Where a drone's wing is cut away for the aileron, the open rear edge has to be closed, and the hinges need something to sit in.

- Datum: hinge line, y along it from the aileron's middle, z up.
- The aileron is 862 mm long in a cut-out of 865 mm. The part's rear face lies 8 mm ahead of the hinge line, and the skins end 11.1 mm ahead of it.
- Wing surfaces at that place: z +10.0 and -9.7 at the inboard end, +6.5 and -9.5 at the outboard end. The lower one is straight between, the upper one bows up by 0.3 mm at the middle.
- Four hinge tongues, 3 mm thick and 5 mm high, at y ±130.3 and ±391, glued through into the wing's foam.
- The control rod can push or pull with 100 N, close to one tongue.
- Outdoors, in rain.
- Two per aircraft, so 200 a year.

The job is to close a long slot and place four hinges on one straight line. A single laser-cut strip does both, since all four openings come from the same cut. Plywood 3 mm thick fills the space between skins and hinge clearance, bonds to skin and foam, and is painted against rain.

The strip is 861.8 mm long, so it stops 1.6 mm short of the cut-out at each end, which alone would leave the foam there bare to the rain. A square-ended strip that filled the cut-out would jam on the 1.5 mm radius that the router leaves in its front corners. So both gaps are filled with thickened epoxy as the strip is glued in, before the aileron is fitted, and painted over. The filling is struck off flush with the strip's rear face, to keep the 1 mm clearance to the aileron's nose. The strip tapers from 19.7 mm high inboard to 16.1 mm outboard, which is the full depth of the wing at both ends, so it covers the skins' cut edges instead of fitting between them. Its top edge is straight, so at the middle it lies 0.3 mm below the bowed upper skin and leaves that much of the skin's 1 mm edge bare; the step is filled with epoxy before painting.

The tongue openings are 3.2 x 5.2 mm, a glue line of 0.1 mm all round. If one tongue takes the whole 100 N, the 48 mm² of glue in the strip sees about 2 MPa, before counting the tongue's tail in the foam. The strip has no other holes. It is supported along its length by the foam ahead of it.

CAD program (build123d, mm):

```python
"""Aileron hinge spar."""

import math
from bisect import bisect
from itertools import pairwise
from build123d import *

BOND = 0.1  # glue line on cut and printed faces
ROOT_Y = 160
JOINT_Y = 760
TAPER_Y = 1740
WING_TE = 185
INNER_WING = [(ROOT_Y, -168, WING_TE, 48, 7), (JOINT_Y, -115, WING_TE, 43, 7)]
OUTER_WING = [INNER_WING[-1], (TAPER_Y, 8, WING_TE, 22, 2.5)]
TE_HALF = 1.2  # half the thickness of a trailing edge
FIN = [(145, 2160, 2292, 5, 0), (150, 2118, 2290, 9, 0), (165, 2078, 2284, 14, 0), (200, 2034, 2273, 20, 0), (250, 2002, 2264, 25, 0), (295, 1996, 2262, 27, 0), (330, 2005, 2272, 27, 0),
       (400, 2048, 2298, 26, 0), (470, 2091, 2323, 25, 0), (540, 2138, 2349, 21, 0), (562, 2162, 2357, 15, 0), (574, 2195, 2361, 9, 0), (578, 2225, 2362, 5, 0)]
STAB_CHORD = 172
STAB_T = 22
STAB_Y = 612
STAB = [(-STAB_Y, 0, STAB_CHORD, STAB_T, 0), (STAB_Y, 0, STAB_CHORD, STAB_T, 0)]
FLAP_CHORD = 47.5
FLAP_T = 14
HINGE_GAP = 1
HINGE_SPAR_T = 3
END_GAP = 1.5
FLAPS = {"aileron": (862, 4, -150), "elevator": (608, 3, 170), "rudder": (238, 2, 0)}  # length, hinges, servo box from the middle
AILERON_Y = 1302
AILERON_Z = 3.5
RUDDER_AT = (2260.5, 436)
RUDDER_RAKE = 20
TONGUE_T = 3
TONGUE_H = 5
TONGUE_INSET = 40
SIDES = {-1: "left", 1: "right"}
CUT = Mode.SUBTRACT


def blend(rows, count):
    """Rows at even steps, on curves that pass through the given ones and never overshoot them."""
    steps = [math.hypot(b[0] - a[0], max(abs(v - u) for u, v in zip(a[1:], b[1:]))) for a, b in pairwise(rows)]
    rates = [[(v - u) / h for u, v in zip(a, b)] for (a, b), h in zip(pairwise(rows), steps)]
    slopes = [rates[0], *([2 * p * q / (p + q) if p * q > 0 else 0 for p, q in zip(a, b)] for a, b in pairwise(rates)), rates[-1]]
    out = []
    for i in range(count):
        s, k = i * sum(steps) / (count - 1), 0
        while k < len(steps) - 1 and s > steps[k]:
            s, k = s - steps[k], k + 1
        t, h = s / steps[k], steps[k]
        out.append(tuple((1 + 2 * t) * (1 - t) ** 2 * a + t * (1 - t) ** 2 * h * p + t * t * (3 - 2 * t) * b + t * t * (t - 1) * h * q for a, b, p, q in zip(rows[k], rows[k + 1], slopes[k], slopes[k + 1])))
    return out


def row_at(rows, s):
    """The row at station s, on the straight line between its neighbours."""
    k = min(max(bisect([r[0] for r in rows], s), 1), len(rows) - 1)
    a, b = rows[k - 1], rows[k]
    return tuple(u + (v - u) * (s - a[0]) / (b[0] - a[0]) for u, v in zip(a, b))


def foil_point(row, u, side):
    """Chord position and height of a four-digit aerofoil with its greatest camber at 40%."""
    _, le, te, thick, camber = row
    half = 5 * thick * (0.2969 * math.sqrt(u) - 0.126 * u - 0.3516 * u**2 + 0.2843 * u**3 - 0.1036 * u**4) + TE_HALF * u
    return le + (te - le) * u, half + side * camber * (1 - ((u - 0.4) / (0.4 if u < 0.4 else 0.6)) ** 2)


FIN_ROWS = blend(FIN, 48)


def spot(place, x=0, y=0, z=0):
    return (place * Pos(x, y, z)).position


def across(x):
    return Plane.YZ.offset(x)


HINGE_X = {"aileron": WING_TE - FLAP_CHORD, "elevator": STAB_CHORD - FLAP_CHORD}
SPAR_BACK = -FLAP_T / 2 - HINGE_GAP  # from the hinge line to the hinge spar


def hinge(kind, side):
    """The middle of a hinge line in its skin's coordinates: x aft, y along it, z toward the servo cover."""
    if kind == "aileron":
        return Pos(HINGE_X[kind], side * AILERON_Y, AILERON_Z) * Rot(180, 0, 0)
    if kind == "elevator":
        return Pos(HINGE_X[kind], side * (STAB_Y - END_GAP - FLAPS[kind][0] / 2), 0) * Rot(180, 0, 0)
    return Pos(*RUDDER_AT) * Rot(0, 0, -RUDDER_RAKE) * Rot(90 - 90 * side, 0, 0)


def tongue_stations(kind):
    length, count, _ = FLAPS[kind]
    return [(length - 2 * TONGUE_INSET) * (k / (count - 1) - 0.5) for k in range(count)]


kind = "aileron"

rows = {"aileron": OUTER_WING, "elevator": STAB, "rudder": FIN_ROWS}[kind]
half = STAB_Y if kind == "elevator" else FLAPS[kind][0] / 2 - BOND  # clear of the cut-out's routed corners; thickened epoxy fills the gaps at the ends
place = Pos(HINGE_X[kind], 0) if kind == "elevator" else hinge(kind, 1) * Rot(180 * (kind == "aileron"), 0, 0)
edges = {1: [], -1: []}
for k in range(7 if kind == "rudder" else 2):
    y = half * (k / (3 if kind == "rudder" else 0.5) - 1)
    at = spot(place, SPAR_BACK - HINGE_SPAR_T, y)
    row = row_at(rows, at.Y)
    for side, edge in edges.items():
        edge.append((y, side * foil_point(row, (at.X - row[1]) / (row[2] - row[1]), side)[1] - at.Z))
middles = [hinge(kind, s).position.Y for s in SIDES] if kind == "elevator" else [0]
with BuildPart() as spar:
    with BuildSketch(across(SPAR_BACK - HINGE_SPAR_T)):
        Polygon(*edges[-1], *edges[1][::-1], align=None)
        with Locations(*[(m + y, 0) for m in middles for y in tongue_stations(kind)]):
            Rectangle(TONGUE_T + 2 * BOND, TONGUE_H + 2 * BOND, mode=CUT)
    extrude(amount=HINGE_SPAR_T)

result = spar.part
```
